- Design the foot that holds a folding signal tower on a cabinet roof.
- Datum: the tower's cable hole, at the roof's top face. A rubber grommet there is 14 mm across and stands 2 mm high.
- Roof: two M5 threads, 15 mm to each side and 27 mm behind the datum.
- Tower: its hinge block has a flat front face 16 mm in front of the datum, with two M5 threads 16 mm to each side, 22 mm above the roof. The block's underside is 15 mm above the roof.
- Load: the tower weighs about 0.6 kg. Allow for a knock of 20 N, forward or back, at its top, 575 mm above the roof.
- Indoors, in plain view. 120 a year.

One face is upright and the other level, so a plain angle does the job: 4 mm S235, laser-cut, folded once, tumbled and powder-coated. It is 50 wide, with a wall 29 high in front of the hinge block and a base 58 long that runs under it to the roof screws.

The knock gives 20 x 0.575 = 11.5 N m. The weakest section is the base at the cable hole, where 35 mm of width remains: 35 x 4² / 6 = 93 mm³, so the stress is 124 MPa against a yield of 235.

The cable hole is 15 across and passes over the 14 mm grommet, so the base lies flat on the roof. All four screw holes are 5.5. The base leaves 11 mm of air under the hinge block for the cable.

CAD program (build123d, mm):

```python
"""Tower foot. Origin on the roof's top face, at the front of the wall, 20 mm in front of the datum; y runs back, z up."""

from build123d import *

CLEAR = {3: 3.4, 4: 4.5, 5: 5.5, 6: 6.6, 8: 9}
TOWER_CABLE_HOLE = 10
FOOT_W, FOOT_H, FOOT_L, FOOT_FACE, FOOT_SCREW, FOOT_BOLT = 50, 29, 58, -20, (16, 22), (15, 47)
FOOT_T, FOOT_HOLE = 4, TOWER_CABLE_HOLE + 5
Z = Vector(0, 0, 1)
CUT = Mode.SUBTRACT
CENTRE = [(0, 0)]


def grid(nu, nv, du, dv, at=(0, 0)):
    return [(at[0] + (i - (nu - 1) / 2) * du, at[1] + (k - (nv - 1) / 2) * dv) for i in range(nu) for k in range(nv)]


def outline(*corners):
    """A polygon of (u, v) corners; (u, v, radius) rounds one."""
    with BuildSketch() as sketch:
        Polygon(*[c[:2] for c in corners], align=None)
        for c in corners:
            if len(c) > 2:
                fillet(sketch.vertices().sort_by_distance((*c[:2], 0))[0], c[2])
    return sketch.sketch


def repeated(sketch, points):
    return Sketch([sketch.face().moved(Pos(*p)) for p in points])


def discs(d, points=CENTRE):
    with BuildSketch() as sketch:
        Circle(d / 2)
    return repeated(sketch.sketch, points)


def folded(t, *corners):
    """Section of sheet that lies to the left of the corners; inner radius t, or a corner's third number."""
    points = [Vector(*c[:2]) for c in corners]
    lefts = [Z.cross((b - a).normalized()) for a, b in zip(points, points[1:])]
    near, far = [], []
    for c, p, before, after in zip(corners, points, lefts[:1] + lefts, lefts + lefts[-1:]):
        q = p + (before + after) * (t / (1 + before.dot(after)))
        r, turn = c[2] if len(c) > 2 else t, before.cross(after).Z
        radii = ((), ()) if abs(turn) < 1e-9 else ((r + t,), (r,)) if turn > 0 else ((r,), (r + t,))
        near.append((p.X, p.Y, *radii[0]))
        far.append((q.X, q.Y, *radii[1]))
    return outline(*near, *far[::-1])


def prism(sketch, axis, start, end, mode=Mode.ADD):
    """Extrudes along an axis; the sketch is in (y, z), (x, z) or (x, y)."""
    low, high = sorted((start, end))
    plane = {"x": Plane.YZ.offset(low), "y": Plane.XZ.offset(-high), "z": Plane.XY.offset(low)}[axis]
    extrude(plane * sketch, amount=high - low, dir=plane.z_dir, mode=mode)


def holes(d, points, axis, start, end):
    prism(discs(d, points), axis, start, end, CUT)


with BuildPart() as foot:
    prism(folded(FOOT_T, (0, FOOT_H), (0, 0), (FOOT_L, 0)), "x", -FOOT_W / 2, FOOT_W / 2)
    holes(CLEAR[5], grid(2, 1, 2 * FOOT_SCREW[0], 0, (0, FOOT_SCREW[1])), "y", 0, FOOT_T)
    holes(CLEAR[5], grid(2, 1, 2 * FOOT_BOLT[0], 0, (0, FOOT_BOLT[1])), "z", 0, FOOT_T)
    holes(FOOT_HOLE, [(0, -FOOT_FACE)], "z", 0, FOOT_T)

result = foot.part
```
